- Carries a brush that swings 84 degrees, 35 times a minute, above an open stock of screws that must stay free of oil.
- Datum: outer face of the front bush. Distances run rearward.
- Two plastic bushes, bore 8.04 mm, outer faces 193 mm apart. The shaft goes in from the rear through both.
- Brush arm: 36 mm wide, centred at 31 mm, on the shaft's right side, with two M3 screws 22 mm apart. The 6 mm thick brush hangs on the arm's shaft side and must hang centrally below the axis.
- Rocker: from 193.2 to 210 mm. Its M4 set screw, at 201.6 mm, comes from the upper left at 45 degrees. The rocker stops the shaft from moving forward; rearward it may move 0.3 mm.
- A hopper wall's edge lies 7 mm below the axis.
- If the brush jams in mid-swing, a link pulls the rocker with 190 N, 20 mm behind the rear bush.
- Yearly need: 400.

To pass through both bushes the shaft has one diameter, and every feature is cut below it. It is ground to 7.96 mm, 0.08 mm under the bores, and clears the hopper wall by 3 mm.

303 stainless turns freely, and needs neither coat nor oil. A jam bends the shaft most at the rear bush, with 190 x 20 = 3,800 N mm; it is uncut there, so the bending stress is 3,800 / 49.5 = 77 MPa, well below yield.

- **Brush flat:** 3 mm from the axis, half the brush's thickness, so the brush hangs centrally. It is 38 mm long for the 36 mm arm, with two M3 threads right through.
- **Rocker flat:** 0.5 mm deep and 10 mm long, turned 135 degrees from the first. It fixes the angle between rocker and brush.
- **Clip groove:** 6 mm in diameter and 0.8 mm wide, just ahead of the front bush. Its clip stops the shaft from sliding rearward.

The shaft is 213.1 mm long, from the rocker's rear face to 2.2 mm past the groove.

The part in OpenSCAD (millimetres):

```openscad
// Brush shaft. z = 0 at its rear end.

$fn = 96;

SIDES = [-1, 1];
SHEET = 1.5;  // thickness of the hopper's front wall, and of a plate on its rear face
SHAFT_FLAT = 0.5;
FLAT_L = 10;
PINION_Y = 426;
HOPPER_Y = 225;
BRIDGE_T = 8;
BRUSH_L = 36;
BRUSH_GAP = 1;
BRUSH_SHAFT = 8;
BRUSH_FLAT = 3;
BRUSH_Y = HOPPER_Y + 2 * SHEET + BRUSH_GAP + BRUSH_L / 2;  // the brush's middle; its front end sweeps 1 mm behind that plate
BRUSH_HOLES = 22;
BRUSH_PLAY = 0.04;
CLIP_GROOVE = [6, 0.8];  // DIN 6799
CRANK_ANGLE = 45;
ROCKER_L = 16.8;
BRUSH_CLIP_Y = HOPPER_Y - BRIDGE_T - 1.1;

r = (BRUSH_SHAFT - BRUSH_PLAY) / 2;
groove = PINION_Y - BRUSH_CLIP_Y;
brush = PINION_Y - BRUSH_Y;
root = CLIP_GROOVE[0];
width = CLIP_GROOVE[1];
end = groove + 3;
bevel = 0.5;
eps = 0.01;

// A box between limits.
module block(x, y, z) {
    translate([x[0], y[0], z[0]])
        cube([x[1] - x[0], y[1] - y[0], z[1] - z[0]]);
}

difference() {
    rotate_extrude()
        polygon([
            [0, 0], [r - bevel, 0], [r, bevel],
            [r, groove], [root / 2, groove], [root / 2, groove + width], [r, groove + width],
            [r, end - bevel], [r - bevel, end], [0, end]
        ]);

    block([BRUSH_FLAT, r + eps], [-r - eps, r + eps], [brush - BRUSH_L / 2 - 1, brush + BRUSH_L / 2 + 1]);

    for (s = SIDES)
        translate([BRUSH_FLAT + eps, 0, brush + s * BRUSH_HOLES / 2])
            rotate([0, -90, 0])
                cylinder(d = 3, h = BRUSH_SHAFT + eps);

    // flat for the rocker's set screw
    rotate([0, 0, CRANK_ANGLE])
        block([-r, r], [BRUSH_SHAFT / 2 - SHAFT_FLAT, r + eps], [(ROCKER_L - FLAT_L) / 2, (ROCKER_L + FLAT_L) / 2]);
}
```
